This piece takes the ram's blow on an embossing punch and sets the punch's length. Take its strike face as datum.

It screws onto an M20 × 1.5 stem (thread 4g, 31.5 mm long, 1 mm end chamfer, plain 20 mm below). The stem's end lies 1 mm under the strike face at the shortest setting and 15 mm under it at the longest; at least 17 mm of full thread must still hold there.

The setter turns it with a 46 mm spanner in steps of 0.3 mm or finer, then locks it with one ordinary key. Locked, it must resist 50 N m, twice what a blow applies, and take up as much as 0.27 mm of thread play.

A flat ram strikes it with 105 kN, up to 200 times a minute, in oil mist. We cannot grind threads. Quantity: 300 a year.

A quench would distort the split head's thread, which cannot be ground afterwards, so the head is turned, threaded and milled from wear steel bought at 450 HB, then blackened.

It is 34.5 mm high. Less the 15 mm above the stem and chamfers of 1 and 1.5 mm, that leaves the 17 mm of full thread needed at the longest setting. The boss is 8.5 mm high for this: a 7 mm one would leave 15.5 mm, 1.5 mm short. At the shortest setting the head takes 32 mm of thread on the stem, 0.5 mm more than the stem has, so the stem's designer is asked to lengthen that thread from 31.5 to 33 mm. A 46 mm hexagon gives 0.25 mm a flat. The 32 mm crown keeps about 338 mm² of strike face: 310 MPa.

To lock, the head is slit through one flat and on behind the bore to a 12 × 5 mm slot. That leaves a hinge 3.5 mm thick at the hexagon, thin enough for the halves to close the play.

An M6 × 25 screw crosses the slit 17.5 mm from the axis. At 15 N m it pulls 12.5 kN, for an estimated grip of 87 N m. Its clearance hole runs into the far lug, leaving about 18 mm of screw free to stretch. The seat leans 1.2° so that it comes square as the lugs close, and a 2 mm radius eases the lug's root.

The model, in FreeCAD:

```python
"""Head. The underside is z = 0; the slit opens toward +y."""

import math

import FreeCAD as App
import Part
from FreeCAD import Vector

STEM_D = 20
BOSS_D, BOSS_H, BOSS_R = 45, 8.5, 1.5  # high enough for 17 mm of full thread at the longest setting
HEX_AF, HEX_D, HEX_H, HEX_CHAMFER = 46, 54, 11, 1.5  # the hexagon is cut from a chamfered round
CROWN_D, CROWN_H, CROWN_CHAMFER = 32, 15, 1  # the strike face
HEAD_H = BOSS_H + HEX_H + CROWN_H
MOUTH_CHAMFER, SLIT_W = 1.5, 2.5
SLOT_Y, SLOT_L, SLOT_W, SLOT_DEPTH = -17, 12, 5, 20.5
NOTCH_X, NOTCH_Y, NOTCH_R = 11.5, 10.5, 2  # the clamp screw's seat, the wall beside its head, and the lug's root
SEAT_LEAN = 1.2  # degrees: the seat comes square to the screw as the lugs close
SCREW_Y, SCREW_Z = 17.5, 13.5
FAR_CLEAR_X = -6  # the clearance hole runs on into the far lug and leaves the screw three diameters free
SCREW_D = 6
SCREW_CLEAR = 6.6
EDGE = 0.5

bore, shoulder = STEM_D / 2, BOSS_H + HEX_H

# the section lies toward +y, so the slit takes away the seam of the revolve
section = [Vector(0, r, z) for r, z in (
    (BOSS_D / 2, BOSS_R),
    (BOSS_D / 2, BOSS_H),
    (HEX_D / 2 - HEX_CHAMFER, BOSS_H),
    (HEX_D / 2, BOSS_H + HEX_CHAMFER),
    (HEX_D / 2, shoulder - HEX_CHAMFER),
    (HEX_D / 2 - HEX_CHAMFER, shoulder),
    (CROWN_D / 2, shoulder),
    (CROWN_D / 2, HEAD_H - CROWN_CHAMFER),
    (CROWN_D / 2 - CROWN_CHAMFER, HEAD_H),
    (bore + EDGE, HEAD_H),
    (bore, HEAD_H - EDGE),
    (bore, MOUTH_CHAMFER),
    (bore + MOUTH_CHAMFER, 0),
    (BOSS_D / 2 - BOSS_R, 0),
)]
inset = BOSS_R * (1 - math.sqrt(0.5))
boss_round = Part.Arc(section[-1], Vector(0, BOSS_D / 2 - inset, inset), section[0]).toShape()
profile = Part.Wire(Part.makePolygon(section).Edges + [boss_round])
head = Part.Face(profile).revolve(Vector(0, 0, 0), Vector(0, 0, 1), 360)

corner = HEX_AF / 2 / math.cos(math.radians(30))
hexagon = Part.makePolygon([
    Vector(corner * math.cos(math.radians(60 * i)), corner * math.sin(math.radians(60 * i)), 0)
    for i in (0, 1, 2, 3, 4, 5, 0)
])
head = head.common(Part.Face(hexagon).extrude(Vector(0, 0, HEAD_H)))

notch = Part.makeBox(HEX_D, HEX_D, HEAD_H)
root = [e for e in notch.Edges if e.CenterOfMass.isEqual(Vector(0, 0, HEAD_H / 2), 1e-5)]
notch = notch.makeFillet(NOTCH_R, root)
notch.Placement = App.Placement(Vector(NOTCH_X, NOTCH_Y, 0), App.Rotation(Vector(0, 0, 1), -SEAT_LEAN))
head = head.cut(notch)

slit = Part.makeBox(SLIT_W, HEX_D, HEAD_H, Vector(-SLIT_W / 2, SLOT_Y, 0))
head = head.cut(slit)

x, r = (SLOT_L - SLOT_W) / 2, SLOT_W / 2
a, b = Vector(-x, SLOT_Y - r, 0), Vector(x, SLOT_Y - r, 0)
c, d = Vector(x, SLOT_Y + r, 0), Vector(-x, SLOT_Y + r, 0)
slot = Part.Wire([
    Part.LineSegment(a, b).toShape(),
    Part.Arc(b, Vector(SLOT_L / 2, SLOT_Y, 0), c).toShape(),
    Part.LineSegment(c, d).toShape(),
    Part.Arc(d, Vector(-SLOT_L / 2, SLOT_Y, 0), a).toShape(),
])
head = head.cut(Part.Face(slot).extrude(Vector(0, 0, SLOT_DEPTH)))

for d, way in (SCREW_CLEAR, 1), (SCREW_D, -1):  # cleared toward the seat, tapped beyond
    head = head.cut(Part.makeCylinder(d / 2, HEX_D, Vector(FAR_CLEAR_X, SCREW_Y, SCREW_Z), Vector(way, 0, 0)))

result = head.removeSplitter()
Part.show(result)
```
